A starter solenoid's magnet circuit is closed at the switch end by this plate, which also carries the insulating cap. All positions are from its centre. The pole, 25.5 mm across, bears on its inner face and passes an 18 mm spigot through it. A steel ring, 52.2 mm outside and 2 mm thick, bears near the rim. The case round it has a 52.4 mm bore, and its lip grips the plate outside a 47 mm circle. Three nylon lead chimneys, 5.2 mm wide, come through: one oblong, its end centres at 16.6 and 19 mm at 0 degrees, one at 19 mm and 180 degrees, and one at x -12, y -14.5 mm. Two M4 screws hold the cap, 20 mm out at 135 and 315 degrees. The cap's terminals pass on 5 N m of torque, which the case's wall must resist. Yearly need: 100,000.

The flux spreads from the pole's edge to the outer ring, so the thickness follows from the ring's section of 315 mm2. At the pole's 25.5 mm edge, 4 mm of plate gives 3.14 x 25.5 x 4 = 320 mm2. The same 4 mm holds over five turns of M4 thread, so the cap needs no nuts.

I blank it from S235 plate, 52 mm across, with an 18.2 mm hole for the spigot. The lead openings are 5.8 mm wide, 0.3 mm clear of the chimneys on each side, and one is a slot to suit the oblong chimney. The web between that slot and the centre hole is 4.6 mm, more than the thickness, so it punches cleanly. The screw holes are too small to punch in this plate and are drilled and tapped.

Four notches in the rim, 5 mm wide and 0.8 mm deep, let the case's wall be staked in against the torque. The plate is zinc plated.

The part in OpenSCAD (millimetres):

```openscad
// End plate.

$fn = 96;

NOTCH_ANGLES = [20, 110, 200, 290];
NOTCH_W = 5;
NOTCH_DEPTH = 0.8;
PLATE_D = 52;
PLATE_T = 4;
PLATE_HOLE = 18.2;
PLATE_LEAD_HOLE = 5.8;
NOTCH_R = PLATE_D / 2 - NOTCH_DEPTH;
EARTH_ANGLE = 180;
DUCT_R = 16.6;  // the start chimney is oblong from here, and walls the innermost lead off from the end plate
SCREW_R = 20;
SCREW_ANGLES = [135, 315];
RIVET_R = 19;
CAP_THREAD = 4;
STUD_Y = 14.5;
LINK_REACH = 12;
LEADS = [[RIVET_R, 0], [-LINK_REACH, -STUD_Y]];  // where the coil leads rise to the start blade and the motor link

function polar(radius, angle) = radius * [cos(angle), sin(angle)];

SCREWS = [for (a = SCREW_ANGLES) polar(SCREW_R, a)];
CHIMNEYS = [LEADS[1], polar(RIVET_R, EARTH_ANGLE)];  // the last is the earth lead's

module duct() {
    hull()
        for (p = [[DUCT_R, 0], LEADS[0]])
            translate(p) circle(d = PLATE_LEAD_HOLE);
}

module notches() {
    for (a = NOTCH_ANGLES)
        rotate(a)
            translate([NOTCH_R + PLATE_T / 2, 0])
                square([PLATE_T, NOTCH_W], center = true);
}

linear_extrude(PLATE_T)
    difference() {
        circle(d = PLATE_D);
        circle(d = PLATE_HOLE);
        duct();
        for (p = CHIMNEYS)
            translate(p) circle(d = PLATE_LEAD_HOLE);
        notches();
        for (p = SCREWS)
            translate(p) circle(d = CAP_THREAD);
    }
```
